Culture in a plastic bag is warmed from below by a 140 W silicone mat of 194 × 364 mm, and a plate must spread that heat evenly and protect the mat. The plate lies in a recess of the tray's floor, 2.5 mm deep and about 211 × 381 mm at the bottom, on a 1 mm seal that runs 6 mm inward from its edge. Its top should be flush with the floor. In the centre a sensor's mounting ring enters with a diameter of 41.7 mm and covers the plate out to 50 mm. The bag, with 5 kg of liquid, slides slightly on it as the tray rocks. The surface is wiped with disinfectant. Need: 400 a year.

Spreading heat sideways decides the material. Aluminium 5052 conducts about 138 W/m K against 16 for stainless steel, so a bubble or fold under the bag makes less of a hot spot. The mat gives 140 W / 0.071 m² = 2 kW/m², and through 1.5 mm of aluminium that costs only 0.02 K.

The recess leaves 1.5 mm above the seal, which sets the thickness. The plate is 210 × 380 mm with 8 mm corners, and has a small gap to the recess all round. A 42 mm hole takes the sensor's ring with 0.3 mm of play.

I laser-cut the sheet, since the outline is flat and 400 a year need no press tool. The upper outer edge is then milled to a 1 mm radius, so it can't chafe the rocking bag. A 40 µm coat of paint protects the surface.

The model, in FreeCAD:

```python
"""Heat plate."""

import FreeCAD as App
import Part
from FreeCAD import Vector

HEAT_PLATE = dict(x=105, y=190, thick=1.5, r=8, hole=42, edge_r=1)

x, y, thick = HEAT_PLATE["x"], HEAT_PLATE["y"], HEAT_PLATE["thick"]

plate = Part.makeBox(2 * x, 2 * y, thick, Vector(-x, -y, 0))
corners = [e for e in plate.Edges if abs(e.CenterOfMass.z - thick / 2) < 0.01]
plate = plate.makeFillet(HEAT_PLATE["r"], corners)
plate = plate.cut(Part.makeCylinder(HEAT_PLATE["hole"] / 2, thick + 2, Vector(0, 0, -1)))

# outer edges of the top face, without the hole's rim
top_edges = [
    e
    for e in plate.Edges
    if e.CenterOfMass.z > thick - 0.01
    and (abs(e.CenterOfMass.x) > 1 or abs(e.CenterOfMass.y) > 1)
]
plate = plate.makeFillet(HEAT_PLATE["edge_r"], top_edges)

result = plate
Part.show(result)
```
